One shaft drives both belts of a pallet track, so that pallets don't skew. Distances run along it from the outer face of the first bush.

- Four sintered bushes of 8 mm bore lie at 0 to 8, 40 to 48, 260 to 268 and 300 to 308 mm.
- Two belt wheels of 8 mm bore have set screws at 34.7 and 273.3 mm, in line with each other.
- A coupling begins at 311 mm, with its set screw at 315 mm. The motor's shaft ends at 324 mm inside it.
- Peak torque is 4.5 N·m. Each wheel is pulled sideways with 200 N, 15 mm from the nearer bush's middle.
- The shaft is pushed in from one end, through bushes and wheels, before the hood goes on. The hood's corner posts then stand in line with it, 175 mm off its first end and 262 mm off the other. 60 a year.

Sintered bushes need a hard, smooth journal. Hardened and ground 8 mm shafting comes with both, so the shaft is cut from stock and its diameter needs no machining.

It is 323 mm long: it stands 1 mm out of the first bush and stops 2 mm short of the motor's shaft. Counting only a 7.5 mm circle at the flats, 4.5 N·m gives 16 x 4,500/(π x 7.5³) = 54 MPa. Under a wheel, 200 x 15 x 25/40 = 1.9 N·m bends it to 37 MPa.

Three flats, 0.5 mm deep and all on one side, lie under the set screws. They carry the torque, and keep the screws' burrs below the diameter, so the shaft can be drawn out again, once the track is out of the cell: inside, the corner posts leave too little room for its length. Ground lead-ins at both ends guide it through the bushes.

The model, in build123d:

```python
"""Track shaft, along z: its first end is z = 0, and the first bush's outer face lies at z = 1."""

from build123d import *

SIDES = (-1, 1)


def pair(half, middle=0):
    return (middle - half, middle + half)


SHAFT_FLAT = 0.5
LINE_Y = -50  # middle of the pallet track; y runs along the shaft, with the first bush's outer face at -204
LANE_Y = pair(135, LINE_Y)
TRACK_WHEEL_W = 21.4
TRACK_SHAFT_D = 8
TRACK_HUB_L = 10
TRACK_HUB_MIDDLE = (TRACK_WHEEL_W + TRACK_HUB_L) / 2
TRACK_SHAFT_Y = (LANE_Y[0] - 20, 118)


def outline(*corners):
    """A polygon; a third number rounds that corner."""
    with BuildSketch() as shape:
        Polygon(*[c[:2] for c in corners], align=None)
        for x, y, radius in (c for c in corners if len(c) > 2):
            fillet(shape.vertices().sort_by_distance((x, y, 0))[0], radius)
    return shape.sketch


def block(xs, ys, zs, mode=Mode.ADD):
    with Locations(tuple(sum(span) / 2 for span in (xs, ys, zs))):
        Box(*(abs(b - a) for a, b in (xs, ys, zs)), mode=mode)


def turned(*points):
    """A body of revolution about z from (radius, z) points; a third number rounds that corner."""
    revolve(Plane.XZ * outline(*points), Axis.Z)


TRACK_HUB_Y = [y - side * TRACK_HUB_MIDDLE for side, y in zip(SIDES, LANE_Y)]
TRACK_SHAFT_L, TRACK_SHAFT_LEAD = TRACK_SHAFT_Y[1] - TRACK_SHAFT_Y[0], 0.5
TRACK_SHAFT_FLATS = [pair(4, y - TRACK_SHAFT_Y[0]) for y in TRACK_HUB_Y] + [(TRACK_SHAFT_L - 11, TRACK_SHAFT_L)]  # under both hubs and the coupling

r, lead = TRACK_SHAFT_D / 2, TRACK_SHAFT_LEAD
with BuildPart() as shaft:
    turned((0, 0), (r - lead, 0), (r, 2 * lead), (r, TRACK_SHAFT_L - 2 * lead), (r - lead, TRACK_SHAFT_L), (0, TRACK_SHAFT_L))
    for span in TRACK_SHAFT_FLATS:
        block((r - SHAFT_FLAT, r), pair(r), span, Mode.SUBTRACT)

result = shaft.part
```
